An encoder's disc is set with a key that reaches it through a slot in a plastic wall. Afterwards the slot must be shut against dust, and opened again if the disc is ever reset.

The slot's floor is a flat metal plate; take that as the datum. At the floor the slot is 6 mm wide. Its sides lean in by 3 degrees each, and it is 3.4 mm high with 0.6 mm corner radii at the top. Along the slot, 4 mm of length is free, between a low step on the inner side and a mouth on the outer side that narrows to 5 mm. The seal goes in by hand through that mouth and must stay put without glue.

There is no pressure on it, only dust and the motor's warmth. 1,500 a year.

A plug of soft rubber, slightly too large for its hole, does all of this. I choose silicone for the warmth. The section is constant, so the plug can be laser-cut from 4 mm sheet: the sheet's thickness becomes the length along the slot, and no mould is needed.

The outline is the slot's own, set out by 0.25 mm all round. That makes it 6.5 mm wide at its foot and 3.9 mm high in all. In place it is squeezed by 0.5 mm each way, 8% in width and 13% in height. It presses on the plate as well as on the walls and roof. Rubber keeps its volume: as the section shrinks from 24.3 to 19.7 mm², the plug grows from 4 to about 4.9 mm long. The extra 0.9 mm bulges over the low step and into the mouth.

The sides keep the slot's 3 degree lean, and the top corners grow to 0.85 mm so that they follow the slot's. The plug folds through the 5 mm mouth and opens out behind it, which keeps it from working out. A hooked tool can pull it out again.

The model, in FreeCAD:

```python
"""Slot seal. Drawn free, with the plate at Y = 0 and the slot along Z; in place it is squeezed by 8% in width and 13% in height."""

import math

import FreeCAD as App
import Part
from FreeCAD import Vector

DRAFT, ROOT_R = 1, 0.3                      # mouldings: degrees, inside corners
KEY_SLOT_W = 6
KEY_SLOT_H = 3.4
SEAL_T, SEAL_SQUEEZE = 4, 0.25


def key_slot(width=KEY_SLOT_W, more=0):
    """The section of the slot through the plastic wall; with more, that of its seal."""
    lean = math.radians(3 * DRAFT)
    bottom, top = -more, KEY_SLOT_H + more
    x_bottom = width / 2 + more
    x_top = x_bottom - (top - bottom) * math.tan(lean)

    # rounded top corners: half the angle of the arc, and the length it takes off each side
    r = 2 * ROOT_R + more
    half = (math.pi / 2 - lean) / 2
    trim = r * math.tan(half)
    x_arc = x_top - trim
    x_mid, y_mid = x_arc + r * math.sin(half), top - r + r * math.cos(half)
    x_side, y_side = x_top + trim * math.sin(lean), top - trim * math.cos(lean)

    edges = [
        Part.LineSegment(Vector(-x_bottom, bottom, 0), Vector(x_bottom, bottom, 0)),
        Part.LineSegment(Vector(x_bottom, bottom, 0), Vector(x_side, y_side, 0)),
        Part.Arc(Vector(x_side, y_side, 0), Vector(x_mid, y_mid, 0), Vector(x_arc, top, 0)),
        Part.LineSegment(Vector(x_arc, top, 0), Vector(-x_arc, top, 0)),
        Part.Arc(Vector(-x_arc, top, 0), Vector(-x_mid, y_mid, 0), Vector(-x_side, y_side, 0)),
        Part.LineSegment(Vector(-x_side, y_side, 0), Vector(-x_bottom, bottom, 0)),
    ]
    return Part.Face(Part.Wire([e.toShape() for e in edges]))


seal = key_slot(more=SEAL_SQUEEZE).extrude(Vector(0, 0, SEAL_T))

result = seal
Part.show(result)
```
